A robot's forearm is split: the front half rolls on the rear half. One part closes the rear housing and holds the roll drive.

Datum: roll axis and the housing's front face, forward positive; y left, z up; mm.

- Housing face: y = -65 to 57, 105 high, bevelled edges. Four M5 threads at y = -50 and 42, z = -38 and 36. Two 4 mm dowels at y = 52, z = ±22. Opening of 97 for the drive.
- Hollow reducer: body 74, flange seated at -19, twelve M3 on an 84 circle, one 3 mm dowel on the same circle at y = -41.4, z = -7.3, midway between two screws.
- Support bearing 60 × 78 × 10, from -3 to 7. The reducer locates the shaft, so the outer ring must float.
- The front half turns at +9.
- A 4 mm zeroing pin is inserted by hand at y = 18, z = -48.
- Peak torque 56 N m.
- 800 yearly.

Reducer and support bearing share one shaft, so their seats must be coaxial. Both are bored from the front in one set-up, in a part milled from 6061-T6 plate.

The plate is 8 mm thick, which leaves 1 mm to the turning half, and its outline follows the bevelled housing. A boss of 94 mm reaches 19 mm back to the reducer's flange and passes the 97 mm opening. It leaves 8 mm of metal round the bearing.

The bearing's bore is 78.02 mm, a sliding fit, and 12 mm deep for a 10 mm ring. The ring lies 1 mm under the front face and has 1 mm free behind it.

The M5 heads are sunk 5.2 mm, clear of the turning half. At about 59 mm from the axis, each of the four screws takes 56 / (4 × 0.059) = 240 N at peak torque, which clamping friction carries. The dowels place the plate.

The part in CadQuery (millimetres):

```python
"""J4 carrier. Closes the elbow housing at the seam and carries the drive of J4, the roll axis.

Drawn with the origin on the roll axis in the housing's front face: X left (the brief's y), Y up (its z), Z forward.
"""

import math
import cadquery as cq

J4_Z = 90
SEAM_X = 218  # J3 to the rolling seam
GAP = 1  # between links that turn on each other
DRAFT = 1.2
LEAD = 0.5  # lead-in chamfer
SLIDE = 0.02  # play of a bearing ring or a dowel that goes in and comes out by hand
GRIP = 0.02  # a dowel is pressed into a hole that is reamed so much under size
PITCH = {2: 0.4, 2.5: 0.45, 3: 0.5, 4: 0.7, 5: 0.8, 6: 1, 8: 1.25, 10: 1.5, 12: 1.75}
CLEAR = {2: 2.4, 2.5: 2.9, 3: 3.4, 4: 4.5, 5: 5.5, 6: 6.6, 8: 9}
DOWEL_DEPTH = {2: 3, 2.5: 5, 3: 4, 4: 6, 5: 8}  # in each of two pieces
HOLLOW_PCD = 84
HOLLOW_BODY = 74
BELT_TILT = {"J4": 10, "J5": 9.5, "J6": 13.5}
SEAM_BEARING = (60, 78, 10)
FLOAT = 1  # the reducer locates the shaft; the support bearing's outer ring has so much free behind it
BEAM_Y = (-65, 57)
BEAM_H = 105
PARTING_Y = sum(BEAM_Y) / 2
BEVEL_W, BEVEL_TOP, BEVEL_LOW, BEVEL_R = 13, 15, 9, 10
CARRIER_T = 8
BEAM_END = SEAM_X - GAP - CARRIER_T
CARRIER_SCREWS = [(PARTING_Y + y, J4_Z + z) for y in (-46, 46) for z in (-38, 36)]
J4_SEAT, CARRIER_BOSS_D = 190, 94
CARRIER_PINS = [(BEAM_Y[1] - 5, J4_Z + z) for z in (-22, 22)]
ZERO_NOTCH_W = 40
ZERO_NOTCH_H = 9
ZERO_NOTCH_R = 4.5
ZERO_PIN = 4
ZERO_PIN_AT = ((ZERO_NOTCH_W - ZERO_PIN) / 2, ZERO_NOTCH_H - ZERO_NOTCH_R - BEAM_H / 2)  # the turning half has a notch in its rear face; a pin put into the carrier here touches the notch's left flank when the roll stands at zero


def sin(angle):
    return math.sin(math.radians(angle))


def cos(angle):
    return math.cos(math.radians(angle))


def tan(angle):
    return math.tan(math.radians(angle))


def polar(r, angle):
    return r * cos(angle), r * sin(angle)


def ring(pcd, count):
    """A bolt circle whose holes straddle the x axis."""
    return [polar(pcd / 2, (k + 0.5) * 360 / count) for k in range(count)]


def hole_profile(kind, d, depth):
    r = d / 2
    if kind == "tap":
        core, floor = r - PITCH[d] / 2, depth + 2 * PITCH[d]
        return [(0, 0), (r, 0), (r, -depth), (core, -depth), (core, -floor), (0, -floor - core * tan(20))]
    return [(0, 0), (r, 0), (r, -depth), (r - 0.1, -depth), (r - 0.1, -depth - 0.6), (0, -depth - 0.6 - (r - 0.1) * tan(20))]


def removed(kind, plane, d, depth, spots):
    """The metal that a feature takes away."""
    hole = cq.Workplane("XZ").polyline(hole_profile(kind, d, depth)).close().revolve(360, (0, 0, 0), (0, 1, 0)).val()
    return cq.Workplane(plane).pushPoints(spots).eachpoint(lambda spot: hole.moved(spot), useLocalCoordinates=True)


def j4_carrier_outline():
    (y0, y1), high = BEAM_Y, BEAM_H / 2
    edge = high - (PARTING_Y - y0 - BEVEL_W) * tan(DRAFT)
    return [(y1, high - BEVEL_TOP), (y1 - BEVEL_W, edge), (PARTING_Y, high), (y0 + BEVEL_W, edge), (y0, high - BEVEL_TOP),
            (y0, BEVEL_LOW - high), (y0 + BEVEL_W, -edge), (PARTING_Y, -high), (y1 - BEVEL_W, -edge), (y1, BEVEL_LOW - high)]


front = cq.Plane(origin=(0, 0, CARRIER_T), xDir=(1, 0, 0), normal=(0, 0, 1))
rear = cq.Plane(origin=(0, 0, J4_SEAT - BEAM_END), xDir=(*polar(1, BELT_TILT["J4"]), 0), normal=(0, 0, -1))
screws, pins = [[(y, z - J4_Z) for y, z in spots] for spots in (CARRIER_SCREWS, CARRIER_PINS)]

# plate and boss
carrier = (
    cq.Workplane("XY")
    .polyline(j4_carrier_outline())
    .close()
    .extrude(CARRIER_T)
    .edges("|Z")
    .filter(lambda e: abs(e.Center().x - PARTING_Y) > 1)
    .fillet(BEVEL_R)
    .union(cq.Workplane("XY").circle(CARRIER_BOSS_D / 2).extrude(J4_SEAT - BEAM_END))
)

# seat of the seam bearing and pilot of the reducer
carrier = (
    carrier.faces(">Z")
    .workplane(origin=(0, 0, CARRIER_T))
    .cboreHole(HOLLOW_BODY, SEAM_BEARING[1] + SLIDE, SEAM_BEARING[2] + GAP + FLOAT)
    .faces(">Z")
    .edges(cq.selectors.RadiusNthSelector(-1))
    .chamfer(LEAD)
)

# screw holes with counterbores, dowel holes
carrier = (
    carrier.faces(">Z")
    .workplane(origin=(0, 0, CARRIER_T))
    .pushPoints(screws)
    .cboreHole(CLEAR[5], 9.5, 5.2)
    .pushPoints(pins)
    .hole(4 + SLIDE)
)

# hole for the zero pin
carrier = carrier.cut(removed("ream", front, ZERO_PIN + SLIDE, 5, [ZERO_PIN_AT]))

# threads and dowel hole for the reducer
carrier = carrier.cut(removed("tap", rear, 3, 9, ring(HOLLOW_PCD, 12)))
carrier = carrier.cut(removed("ream", rear, 3 - GRIP, DOWEL_DEPTH[3], [(-HOLLOW_PCD / 2, 0)]))

result = carrier
```
